Bring the light of a supply lamp from a circuit board out through the cover above it, so that it can be seen from the front and from above. Yearly need: 10,000.

Measure from the board's top, on the lamp's axis, in mm. The lamp is soldered flat to the board and stays within 3 across and 1.2 high. The board is 1.6 thick and has two holes of 1.3, at 2.25 to either side; nothing may stick out below it. The cover's outer face is at 13.3. A sleeve of the cover, 4.4 across at the top and slightly wider below, reaches down to 3.3 and ends there. Allow 0.5 of end play. The part must stay in place without glue, also upside down, and take a fingertip's push.

The part must be clear, tough and held only by its neighbours, so it is moulded in PC with polished faces, and smoked so that it looks dark when the lamp is off.

The shaft tapers from 4.2 mm at the foot to 4 mm at the top, which gives draft and fits the sleeve. It ends 1.1 mm above the cover with a 0.9 mm rounded edge, so the light also shows from the side.

The foot is 5.6 mm across, wider than the sleeve's bore, and ends at 2.8 mm. That leaves the 0.5 mm end play and keeps the pipe in. A recess in it, 3.4 mm across and 1.6 deep, clears the lamp, and its rim passes a push to the board and not to the lamp.

Two 1 mm pegs enter the board's holes with 0.15 mm play all round. They are 1.6 mm long, so they end flush with the underside and stay engaged when the pipe lifts by its 0.5 mm.

CAD program (build123d, mm):

```python
"""Light pipe, upright on the lamp's axis; z = 0 lies 16.3 mm below the board's top."""

from math import radians, tan
from build123d import *

DRAFT = 0.6
MODULE_H = 29.6
LENS_D = 4
BOARD_T = 1.6
BOARD_Z = 14.7
BOARD_TOP = BOARD_Z + BOARD_T
PIPE_FOOT = (5.6, 2.8)
PEG_X = 2.25
PEG_D = 1
ON = (Align.CENTER, Align.CENTER, Align.MIN)


def lean(length):
    return length * tan(radians(DRAFT))


top, foot_r, foot_z = MODULE_H + 1.1, PIPE_FOOT[0] / 2, BOARD_TOP + PIPE_FOOT[1]
with BuildPart() as pipe:
    with BuildSketch(Plane.XZ) as section:
        Polygon((0, BOARD_TOP + 1.6), (foot_r - 1.1, BOARD_TOP + 1.6), (foot_r - 1.05, BOARD_TOP), (foot_r, BOARD_TOP), (foot_r - 0.05, foot_z),
                (LENS_D / 2 + lean(top - foot_z), foot_z), (LENS_D / 2, top), (0, top), align=None)
        fillet(section.vertices().group_by(Axis.Y)[-1].sort_by(Axis.X)[-1], 0.9)
    revolve(axis=Axis.Z)
    with Locations(*[(s * PEG_X, 0, BOARD_Z) for s in (-1, 1)]):
        Cone(PEG_D / 2 - 0.03, PEG_D / 2, BOARD_T, align=ON)

result = pipe.part
```
